Two M8 button-head screws, 28 mm apart, clamp a carbon laminate spring to a metal adapter with 12.5 kN each, and something must keep their 14 mm heads from crushing the plies. Taking the point midway between the screws on the spring's underside as datum, the spring is 8 mm thick with 8.4 mm holes and a 2 mm slit midway between them, about 50 mm wide, and flat for at least 15 mm ahead and behind. The screws are 22 mm long under the head and go on into blind threads 12.5 mm deep, where they need at least 9 mm. Pressure on the laminate should stay under 50 MPa. It works in damp and sweat; 600 a year.

Under the bare heads the laminate would see 12.5 kN on about 98 mm², or 130 MPa. One plate lies under both heads, 20 mm wide, 48 long with round ends, and 4 thick. The load spreads from the heads at about 45 degrees, and through 4 mm of plate it reaches 11 mm from each screw's axis. That takes in about 565 mm², on which 25 kN presses with 44 MPa. A plate 17 mm wide, 45 long and 3.42 thick would press with 45 MPa on average over the 550 mm² of laminate that it covers beside the slit, but its load would reach only 10.4 mm from each axis. That takes in about 420 mm², which would see 60 MPa: 10 over the limit. Two separate washers of the same width and thickness would leave the laminate between the screws unused: on 512 mm² they would press with 49 MPa, barely under the limit.

At 4 mm thick it leaves 22 − 8 − 4 = 10 mm of screw in the thread, enough to hold and clear of the bottom. The holes are 8.6 mm, slightly wider than the spring's, so the plate never decides where the screws go.

The outline is flat and plain, so it is laser-cut from stainless 304 sheet, tumbled to take the burr off the side that lies on the laminate, and passivated.

CAD program (build123d, mm):

```python
"""Backing plate. Its origin lies midway between the screws on the face under their heads; the face at z = PLATE_T lies on the spring."""

from build123d import *

SCREW_PITCH = 28
PLATE_W, PLATE_T, PLATE_HOLE = 20, 4, 8.6

with BuildPart() as plate:
    with BuildSketch():
        SlotCenterToCenter(SCREW_PITCH, PLATE_W, rotation=90)
        with GridLocations(0, SCREW_PITCH, 1, 2):
            Circle(PLATE_HOLE / 2, mode=Mode.SUBTRACT)
    extrude(amount=PLATE_T)

result = plate.part
```
